Upright steel bars beside the cylinders guide the upper ram of a press brake, in front of it and behind. Each bar needs a sliding face toward the ram.
- Bar: 45 mm wide, 545 mm high. The ram's edge covers only the 22 mm nearest the machine's middle.
- The gap between bar and ram is 3.1 mm, of which 0.1 mm is to remain as play. The bars can be reset as the face wears.
- The ram is painted steel plate, bare where it slides. It travels 250 mm, at 80 mm/s in approach and about 8 mm/s when pressing, and mustn't judder.
- The guide only keeps the ram upright; the pressing force doesn't pass through it.
- Grease comes from a hole in the ram's face, 12 mm from the bar's inner edge, which moves between 268 and 518 mm above the bar's foot.
- 80 needed a year.

At 8 mm/s, steel on steel tends to stick and slip. PTFE hardly does, because its friction at rest is about the same as in motion. So the liner is a strip of PTFE slideway sheet, glued to the bar. It is 3 thick, which leaves the 0.1 mm of play. The film of glue can use up all of that, so the bar is set to the ram with a feeler gauge once the liner is on.

It is 25 wide: the 22 that the ram covers and 3 to spare. The rest of the bar touches nothing. At 540 long it ends 2.5 short of the bar at each end.

Nine pockets 0.8 deep hold grease and leave 2.2 mm of liner under them. They slant at 45 degrees, so each 4 mm slot wets a band almost 17 wide as the ram passes, where an upright one would wet only 4. They end about 4 mm inside the liner's edges, so the grease isn't simply pushed out. On the outer side the ram covers only about 1 mm of that, so a little will creep out there. The ram's grease hole passes over the middles of the upper five.

Outline and pockets are routed from the sheet without a mould or die, which wouldn't pay for 80 small strips a year.

The part in OpenSCAD (millimetres):

```openscad
// Guide liner. The origin is its middle, 272.5 above the bar's foot and 12.5 from the bar's inner edge.

$fn = 96;
eps = 0.01;

GREASE_HOLE = 4;
FRAME_TOP = 2745;
CYLINDER_Z = 2200;
CYLINDER_H = FRAME_TOP - CYLINDER_Z;
LINER_T = 3;
GUIDE_LINER_W = 25;
GREASE_POCKET = 0.8;

// Evenly spaced places about a middle.
function row(count, pitch, middle = 0) =
    [for (k = [0 : count - 1]) middle + pitch * (k - (count - 1) / 2)];

module slot(separation, height) {
    hull()
        for (x = [-separation / 2, separation / 2])
            translate([x, 0])
                circle(d = height);
}

// Its running face looks toward +y, and has slanted pockets that hold grease
module liner(width, length, pockets) {
    difference() {
        cube([width, LINER_T, length], center = true);

        for (z = row(pockets, length / pockets))
            translate([0, LINER_T / 2 + eps, z])
                rotate([90, 0, 0])
                    linear_extrude(height = GREASE_POCKET + eps)
                        rotate(45)
                            slot(width - 7, GREASE_HOLE);
    }
}

module guide_liner() {
    liner(GUIDE_LINER_W, CYLINDER_H - 5, 9);
}

guide_liner();
```
